Each levelling foot of a wheeled robot cell hangs on a 20 mm plate that is screwed to the top of a chassis rail. The rail is steel tube, 100 wide and 60 high, with a 4 mm wall. We need something inside it for the two screws to pull on; no spanner gets in there.

Datum: the rail's outer side face, its top face, and the foot's axis along the rail.
- Two M8 x 35 countersunk screws come down 25 mm inside the side face, 46 mm either side of the foot's axis. They reach 11 mm below the wall's underside.
- The rail's open end is 95 mm from the foot's axis.
- The foot pushes up with 2.5 kN, 26 mm outside the side face. The plate above pivots on its inner edge, 44 mm inside that face.

Make 80 a year.

By levers about the pivot edge, the two screws together pull 2.5 x 70 / 19 = 9.2 kN, or 4.6 kN each. The rail's 4 mm wall would give an M8 only about three turns of thread, so the threads go into a plate under it.

The plate is laser cut from 12 mm S235, which can be welded to the rail, and has two M8 threads. The screws fill 11 of its 12 mm.

At 80 mm wide it slides into the 92 mm opening with 6 mm free on each side. Its edges lie close to the rail's side walls, so the pull goes into those and hardly bends the top wall. At 150 mm long it runs 29 mm past each screw and ends 20 mm inside the rail. The threads sit 25 mm off its centre line, to meet the screws with the plate central in the tube.

CAD program (FreeCAD, mm):

```python
"""Nut plate. It lies in the rail's end, and spreads the pull of a foot's screws.

x = 0 is the rail's centre line, 50 inside its outer side face, with +x toward that face; y = 0 is the foot's axis;
z = 0 is the plate's underside, 16 below the rail's top. RAIL_X and FOOT_BOLT_X count from the middle of the chassis.
"""

import FreeCAD as App
import Part
from FreeCAD import Vector

RAIL_X = 180
NUT_PLATE = (80, 150, 12)
FOOT_BOLT_X = (205, 279)
FOOT_BOLT_Y = 46


def plate(length, width, thickness, radius=2):
    blank = Part.makeBox(length, width, thickness, Vector(-length / 2, -width / 2, 0))
    corners = [e for e in blank.Edges if e.BoundBox.ZLength > thickness / 2]
    return blank.makeFillet(radius, corners)


def drilled(blank, *patterns):
    """A blank with through holes; each pattern is a diameter and its places."""
    box = blank.BoundBox
    holes = [
        Part.makeCylinder(d / 2, box.ZLength + 2, Vector(x, y, box.ZMin - 1))
        for d, places in patterns
        for x, y in places
    ]
    return blank.cut(holes)


NUT_PLATE_THREADS = [(FOOT_BOLT_X[0] - RAIL_X, y) for y in (-FOOT_BOLT_Y, FOOT_BOLT_Y)]

result = drilled(plate(*NUT_PLATE, 6), (8, NUT_PLATE_THREADS))
Part.show(result)
```
